Ahead of a drone's aileron the wing's two skins end in a long cut-out, and this part closes them and backs the hinge. Measure from the hinge line, which runs in the upper skin. The cut-out's front edge is 0.75 mm ahead of it. There the upper skin's outside is 12 mm above the chord plane and climbs forwards at 0.2; the lower skin's is 2.3 mm below and falls forwards at 0.025. Both skins are 0.9 mm thick.

The aileron is 720 mm long with 2.5 mm gaps at its ends. One rib stands 8 mm beyond its inner end and one 4 mm beyond its outer end; four more meet this part at 165, 338, 418 and 570 mm from the inner end. The control rod loads the hinge with up to 70 N at 362 mm. 300 a year, for both wings.

It's a long straight piece with a constant section, so a spruce strip sawn with bevelled edges does the job without a tool. Spruce is light and bonds well to skins and ribs.

The strip is 6 mm thick and has its rear face flush with the cut-out's edge. It's 13.6 mm high in front and 12.2 mm behind, which follows both skins with a 0.15 mm glue line. At 729 mm it reaches 5 mm past the aileron's inner end and 3 mm past its outer end. That covers the whole cut-out and still clears the ribs beyond, by 3 mm at the inner end and 1 mm at the outer.

The worst load falls between the two ribs that are 80 mm apart. Taken as a simple beam, 70 N × 80 / 4 = 1,400 N·mm. Over a section modulus of 73 mm³ that is 19 MPa, low for spruce along the grain. The section is the same from end to end, so one strip fits either wing.

The part in build123d (millimetres):

```python
"""Wing rear spar."""

import math
from functools import cache
from typing import NamedTuple
from build123d import *

SKIN = 0.9
BOND = 0.15
BOOM_Y, BOOM_HALF = 510, 30


class Foil(NamedTuple):
    """A wing section. Each side is a crest (place and height as shares of the chord) that runs out in a straight wedge of that slope."""
    upper: tuple
    lower: tuple
    wedge: float
    flap: float  # chord of the control surface


class Panel(NamedTuple):
    """A flying surface: x aft from its root's leading edge, y along the span, z toward the hinged skin."""
    foil: Foil
    root: float
    tip: float
    sweep: float
    span: float
    spar: float  # share of the chord
    web: float  # the spar's thickness
    cap: float  # of the carbon strips on the web's edges


SPAN = 3500
ROOT_CHORD = 325
WING_FOIL = Foil((0.33, 0.098, 0.2), (0.17, 0.029, 0.025), 70, 55)
TAIL_FOIL = Foil((0.33, 0.057, 0.11), (0.33, 0.057, 0.11), 55, 38)
OUTER = Panel(WING_FOIL, ROOT_CHORD, 198, 78, SPAN / 2 - BOOM_Y - BOOM_HALF, 0.33, 10, 2)
FIN_ROOT = 30
FIN_CANT = 11
TAIL_CHORD = 178
FIN = Panel(TAIL_FOIL, 197, TAIL_CHORD, 105, 200, 0.13, 4, 0)
CORNER_RISE, CORNER_R, PLUG = 15, 22, 15  # the stabilizer's down-curved end; how far mouldings reach into the skins
CANT = math.radians(FIN_CANT)
STAB = Panel(TAIL_FOIL, TAIL_CHORD, TAIL_CHORD, 0, BOOM_Y - (FIN_ROOT + FIN.span + CORNER_RISE) * math.sin(CANT) - CORNER_R * math.cos(CANT), 0.13, 4, 1)
AILERON_FROM, AILERON_TO, AILERON_HORN = 410, 1130, 772
ELEVATOR_HORN, RUDDER_FROM, RUDDER_HORN = 220, 24, 104
HINGE_GAP = 1.5
REAR_SPAR = 6
SERVO_CASE = (30, 32, 10)
COVER_SHEET = 1
SHORT_LINK = 57
LONG_LINK = 77
WING_COVER, TAIL_COVER = 6.2, 10.6


def edge_and_chord(panel, y):
    return panel.sweep * y / panel.span, panel.root + (panel.tip - panel.root) * y / panel.span


def trailing_sweep(panel):
    return math.atan2(panel.sweep + panel.tip - panel.root, panel.span)


class Control(NamedTuple):
    """A control surface and its servo on a panel. Its frame lies in the chord plane at the horn: y along the hinge, x aft."""
    panel: Panel
    horn: float  # stations on the panel
    start: float
    end: float
    link: float
    cover: float  # the servo cover's face, from the chord plane

    @property
    def frame(self):
        sweep = trailing_sweep(self.panel)
        return Pos(sum(edge_and_chord(self.panel, self.horn)) - self.panel.foil.flap / math.cos(sweep), self.horn, 0) * Rot(0, 0, -math.degrees(sweep))

    def along(self, station):
        return (station - self.horn) / math.cos(trailing_sweep(self.panel))

    @property
    def ends(self):
        return self.along(self.start), self.along(self.end)

    @property
    def servo(self):
        """The servo's output, in the control's frame: its cover lies flush in the skin."""
        return Pos(-self.link, 0, SERVO_DEPTH - self.cover)


SERVO_DEPTH = COVER_SHEET + 0.5 + SERVO_CASE[2] / 2
AILERON = Control(OUTER, AILERON_HORN, AILERON_FROM, AILERON_TO, SHORT_LINK, WING_COVER)
ELEVATOR = Control(STAB, ELEVATOR_HORN, 1, STAB.span - 1, LONG_LINK, TAIL_COVER)
RUDDER = Control(FIN, RUDDER_HORN, RUDDER_FROM, FIN.span - 3, SHORT_LINK, TAIL_COVER)


def wedge_z(section, x, side, wall=0.0):
    """z of a skin near the trailing edge, x aft of the hinge."""
    slope = (section.upper if side > 0 else section.lower)[2]
    return side * (SKIN + slope * (section.flap - x) - wall * math.hypot(1, slope))


def rear_spar_section(section):
    x0, x1 = -HINGE_GAP / 2 - REAR_SPAR, -HINGE_GAP / 2
    return [(x, wedge_z(section, x, side, SKIN + BOND)) for x, side in ((x0, -1), (x1, -1), (x1, 1), (x0, 1))]


REAR_SPARS = {AILERON: (AILERON.ends[0] - 5, AILERON.ends[1] + 3), ELEVATOR: (ELEVATOR.along(PLUG + 0.5 - STAB.span), ELEVATOR.along(STAB.span - PLUG - 0.5)), RUDDER: (RUDDER.along(PLUG + 1), RUDDER.along(FIN.span - 4))}


def rear_spar(control):
    """A bevelled strip that closes the skins ahead of a hinge.

    The origin is in the chord plane, square below the hinge line and halfway along the strip; x runs aft, z toward the hinged skin.
    """
    start, end = REAR_SPARS[control]
    with BuildPart() as strip:
        with BuildSketch(Plane.XZ):
            Polygon(*rear_spar_section(control.panel.foil), align=None)
        extrude(amount=(end - start) / 2, both=True)
    return strip.part


@cache
def make_wing_rear_spar():
    return rear_spar(AILERON)


result = make_wing_rear_spar()
```
